A sanding head tilts on two crossed axes, and this is the member between them. All sizes are from the point where the axes cross.

On the first axis it hangs in a fork. The fork's arms are 22 mm wide with round ends, 8 mm thick, and their inner faces are 56.6 mm out. On the second axis it carries the head's two lugs, also with faces 56.6 mm out. Four M5 shoulder screws with 9.5 mm of thread are the pivots; they seat 56 mm out.

The head's motor, 70 mm in diameter, passes through the middle and swings by 17° about the second axis. Tilt about the first axis must stop at 17° each way, against the fork's arms.

An air cylinder presses through the fork, with 100 N in normal use and 600 N at most. The arm carries the weight, so keep it light. Gypsum dust is everywhere. Sixty a year.

A ring leaves the middle free for the motor. Swung by 17°, the 70 mm motor needs about 39 mm of radius, so the bore is 84 mm and flares to 88 mm at both faces. The ring is 104 mm outside and 14 mm thick.

The push enters at two pivots and leaves at the other two, a quarter turn away. At 600 N the moment there is 600 × 47 / 4 = 7,050 N mm. On a 10 × 14 mm section, less its bevelled and rounded edges, that is about 26 MPa, roughly half of what PA12 bears.

The four pivot faces stand 56 mm out. Bare nylon wouldn't hold an M5 thread through repeated service, so each face has a 6 mm hole, 11 mm deep, for a metal insert 10 mm long.

Beside the fork's pivots, ears reach out to 62 mm. Their recess clears the arm's round end, and its flanks are cut at 17° to either side, so they meet the arm's straight edges and stop the tilt.

Ears, recesses and bosses on four sides would take many set-ups to mill. Printed in PA12 powder, they need no tooling.

The model, in build123d:

```python
"""Gimbal ring. The ears beside the fork's two pivots meet the fork's arms, and so stop the head's tilt."""

import math
from build123d import *

GIMBAL_W = 112
GIMBAL_T = 14
GIMBAL_BORE = 84
GIMBAL_RANGE = 17
YOKE_W = 22
INSERT_D = 6
INSERT_L = 10
UP = (Align.CENTER, Align.CENTER, Align.MIN)


def outline(points, plane=Plane.XY, bevel=False):
    """A face through points (x, y); a third number rounds that corner, or bevels it."""
    corners = []
    for k, (x, y, *size) in enumerate(points):
        p = Vector(x, y)
        if not size or not size[0]:
            corners.append([p])
            continue
        a, b = ((Vector(*points[i % len(points)][:2]) - p).normalized() for i in (k - 1, k + 1))
        half = math.radians(a.get_angle(b)) / 2
        leg = size[0] if bevel else size[0] / math.tan(half)
        crown = [] if bevel else [p + (a + b).normalized() * size[0] * (1 / math.sin(half) - 1)]
        corners.append([p + a * leg, *crown, p + b * leg])
    edges = []
    for corner, following in zip(corners, corners[1:] + corners[:1]):
        if len(corner) > 1:
            edges.append(Edge.make_line(*corner) if bevel else Edge.make_three_point_arc(*corner))
        if (following[0] - corner[-1]).length > 1e-6:
            edges.append(Edge.make_line(corner[-1], following[0]))
    face = Face(Wire(edges))
    return plane * (face if face.normal_at().Z > 0 else -face)


def half_section(points, rounded=False):
    """The half section of a turned piece from (diameter, z, chamfer), to revolve about z."""
    return outline([(d / 2, *rest) for d, *rest in points], Plane.XZ, bevel=not rounded)


def rod(d, z0, z1, at=Location(), mode=Mode.ADD):
    with Locations(at * Pos(0, 0, z0)):
        Cylinder(d / 2, z1 - z0, align=UP, mode=mode)


def bore(d, z0, z1, at=Location()):
    rod(d, z0, z1, at, Mode.SUBTRACT)


def block(x, y, z, at=Location(), mode=Mode.ADD):
    with Locations(at * Pos(min(x), min(y), min(z))):
        Box(*(abs(b - a) for a, b in (x, y, z)), align=Align.MIN, mode=mode)


def rectangle(w, h, r=0, at=(0, 0), plane=Plane.XY, bevel=False):
    return outline([(at[0] + i * w / 2, at[1] + k * h / 2, r) for i, k in ((-1, -1), (1, -1), (1, 1), (-1, 1))], plane, bevel)


def holes(places, section):
    tool = Solid.revolve(half_section(section), 360, Axis.Z)
    add([place * tool for place in places], mode=Mode.SUBTRACT)


RING_SIDES = {axis: [Rot(0, 0, turn) * Pos(GIMBAL_W / 2, 0, 0) * Rot(0, 90, 0) for turn in turns] for axis, turns in (("x", (0, 180)), ("y", (90, 270)))}

half, out = GIMBAL_T / 2, GIMBAL_W / 2
with BuildPart() as ears:
    extrude(rectangle(GIMBAL_W + 12, YOKE_W + 18, 5), half, both=True)
    block((-out + 7, out - 7), (-out, out), (-half, half), mode=Mode.SUBTRACT)
    for side in RING_SIDES["x"]:
        bore(YOKE_W + 1, 0, 10, side)
        for way in (-1, 1):
            block((0, YOKE_W), (-YOKE_W / 2, YOKE_W / 2), (0, 10), side * Rot(0, 0, way * GIMBAL_RANGE), Mode.SUBTRACT)
with BuildPart() as ring:
    revolve(half_section([(0, -half), (GIMBAL_W - 8, -half, 5), (GIMBAL_W - 8, half), (0, half)], rounded=True), Axis.Z)
    holes([Location()], [(0, half), (GIMBAL_BORE + 4, half), (GIMBAL_BORE, half - 2), (GIMBAL_BORE, 2 - half), (GIMBAL_BORE + 4, -half), (0, -half)])
    add(ears.part)
    for side in RING_SIDES["y"]:
        rod(GIMBAL_T + 1, -13, 0, side)
    for side in RING_SIDES["x"] + RING_SIDES["y"]:
        bore(INSERT_D, -INSERT_L - 1, 0, side)

result = ring.part
```
